A mica-insulated sheet heater, 154 mm square and 2.5 mm thick, must stay pressed flat against the underside of an aluminium plate up to 300 °C. Air gaps would overheat its tracks, and two thirds of the heat comes from the outer part, beyond 56 mm from the centre lines.

The part that presses it is pulled up by eight M4 screws at ±50, ±17 and ±17, ±50 mm from the centre, each with springs 8 mm across giving 130 N. It also rests on four ceramic spacers, 10 mm across, at ±50, ±50, with M4 screws through them, whose springs pull the aluminium plate down with another 130 N each. The aluminium grows more than most metals, so all twelve screws shift. Two 8 mm lead bushes pass at 16, ±8, probes with 8 mm hexagons at 0, 0 and -16, 0, and an 8 mm earth post at 0, -16. Below are 10 mm of room. Quantity: 300 a year.

Stiffness at 300 °C decides this part. Stainless 304 keeps its strength there and does not rust, where aluminium would soften and creep under the springs. It is a plain laser-cut blank, deburred and passivated.

The outer 27 mm, beyond the screws, have nothing to pull them up. The 1,560 N of all twelve screws, spread over the plate, make about 0.066 N/mm². Under that pressure a 3 mm edge bends away by about 0.01 mm. At 1.5 mm it would be eight times as much, 0.08 mm, just where most of the heat is made.

The outline matches the heater. The screw holes are 5.5 mm: at the corner spacers, 71 mm out, steel and aluminium grow apart by about 0.13 mm, and the holes allow 0.75. They are still small enough for the 8 mm springs and the 10 mm spacers to bear on. Bushes pass through 8.5 mm holes, probes and post through 11 mm ones.

The part in CadQuery (millimetres):

```python
"""Backing plate."""

import cadquery as cq

LINER_PLAY = 0.5
PLATE_R = 4
HEATER = 154
MOUNT_HOLE = 5.5
BACKING_T = 3
LANE = 50
SCREW_PITCH = 34
CLUSTER = 16
TERMINALS, PROBES, PLATE_EARTH = [(CLUSTER, CLUSTER / 2), (CLUSTER, -CLUSTER / 2)], [(0, 0), (-CLUSTER, 0)], (0, -CLUSTER)
TERMINAL_D = 8
PROBE_HOLE = 11


def corners(w, h):
    return [(i * w / 2, j * h / 2) for i in (-1, 1) for j in (-1, 1)]


MOUNTS, CLAMPS = corners(2 * LANE, 2 * LANE), corners(2 * LANE, SCREW_PITCH) + corners(SCREW_PITCH, 2 * LANE)

result = (
    cq.Workplane("XY")
    .rect(HEATER, HEATER)
    .extrude(BACKING_T)
    .edges("|Z")
    .fillet(PLATE_R)
    .faces(">Z")
    .workplane(origin=(0, 0, BACKING_T))
    .pushPoints(MOUNTS + CLAMPS)
    .hole(MOUNT_HOLE)
    .pushPoints(PROBES + [PLATE_EARTH])
    .hole(PROBE_HOLE)
    .pushPoints(TERMINALS)
    .hole(TERMINAL_D + LINER_PLAY)
)
```
